An overload clutch in a hoist's gearbox squeezes a gear wheel between two friction rings. This part lies between one ring and the disc spring that loads it.

- Hub through the middle: 35 mm across, with a lengthwise slot 6.4 mm wide and 3 mm deep.
- Friction ring: 35.5 mm inside, 52 mm outside.
- Disc spring: presses with 5.1 kN close to the hub, 18 to 19 mm from the axis. A nut on the hub holds it.
- When the clutch slips, the friction ring drags this part with 8 N m. None of that may reach the nut, or it could turn loose.
- The part must follow the spring along the hub as the linings wear.
- Runs in mineral oil. 24 a year.

The drag has to end in the hub, so the ring gets one inward tab that runs in the slot. At about 16 mm from the axis, 8 N m makes 490 N. The tab is 5.8 mm wide and 3 mm thick: 28 MPa in shear, and 66 MPa where its 2.5 mm of depth bears on the slot. C45 takes that easily.

The outside is 54 mm, so the 52 mm friction ring is backed to its edge. A thickness of 3 mm spreads the spring's force outward from its narrow contact near the hub. On average the lining sees 4.5 MPa.

The plate must slide. It has 0.2 mm of room round the hub, 0.3 mm on each side of the tab and 0.5 mm under its tip.

Cold-rolled sheet is flat and smooth enough as bought, so one cut gives ring and tab together, with no machining after it.

The model, in CadQuery:

```python
"""Pressure plate. Its tab turns it with the hub, so that slipping can't work the nut loose."""

import cadquery as cq

CLUTCH_D = 54
CLUTCH_HUB = 35
PRESSURE_T = 3
CLUTCH_SLOT = (6.4, 3)

width, deep = CLUTCH_SLOT
tab = (
    cq.Workplane("XY", origin=(-CLUTCH_HUB / 2 - 2, 0, 0))
    .box(deep - 0.5 + 2, width - 0.6, PRESSURE_T, centered=(False, True, False))
)

result = (
    cq.Workplane("XY")
    .circle(CLUTCH_D / 2)
    .circle((CLUTCH_HUB + 0.4) / 2)
    .extrude(PRESSURE_T)
    .union(tab)
)
```
